- Job: the main upright of a pedestal that carries an industrial robot arm. It joins two level plates on one vertical axis.
- Datum: top face of the lower plate. This plate is 25 mm thick, 760 mm across, with a 490 mm bore.
- Eight M16 screws with 30 mm washers stand on a 712 mm circle in the lower plate and are tightened from above.
- The underside of the upper plate is at 244 mm. It is 25 mm thick, 670 mm across, with a 408 mm bore.
- Load: 4.2 kN m of tilting moment from any side, and about 5 kN of weight.
- The arm's tool works up to 1.9 m from the axis. Bending of this piece may move it by 0.05 mm at most.
- Dry factory hall; 60 pieces a year.

The moment comes from every side, so a round tube suits it. I saw a 244 mm length from standard 610 x 10 mm pipe in S235 and weld it to both plates. The square saw cuts set the plates parallel, and no rolling or seam is needed.

Stiffness matters more than strength. Bending stress is 4.2 × 10⁶ / (π × 300² × 10) = 1.5 MPa. The top tilts by M L / (E I) = 5.8 × 10⁻⁶ rad, which moves the tool 0.01 mm of the 0.05 mm allowed.

The diameter puts the wall near the middle of the free ring on the lower plate. Outside, 36 mm remain to the washers for the weld; inside, the bore's edge is 50 mm from the pipe. The upper plate overhangs the pipe by 30 mm, which leaves a ledge for its seam and keeps the screws open from above.

The model, in build123d:

```python
"""Pedestal drum."""

from functools import cache
from build123d import *

DRUM_WALL = 10
DRUM = 610
DRUM_HEIGHT = 244


@cache
def make_ring(bore, outside, width):
    with BuildPart() as part:
        with BuildSketch():
            Circle(outside / 2)
            if bore:
                Circle(bore / 2, mode=Mode.SUBTRACT)
        extrude(amount=width)
    return part.part


result = make_ring(DRUM - 2 * DRUM_WALL, DRUM, DRUM_HEIGHT)
```
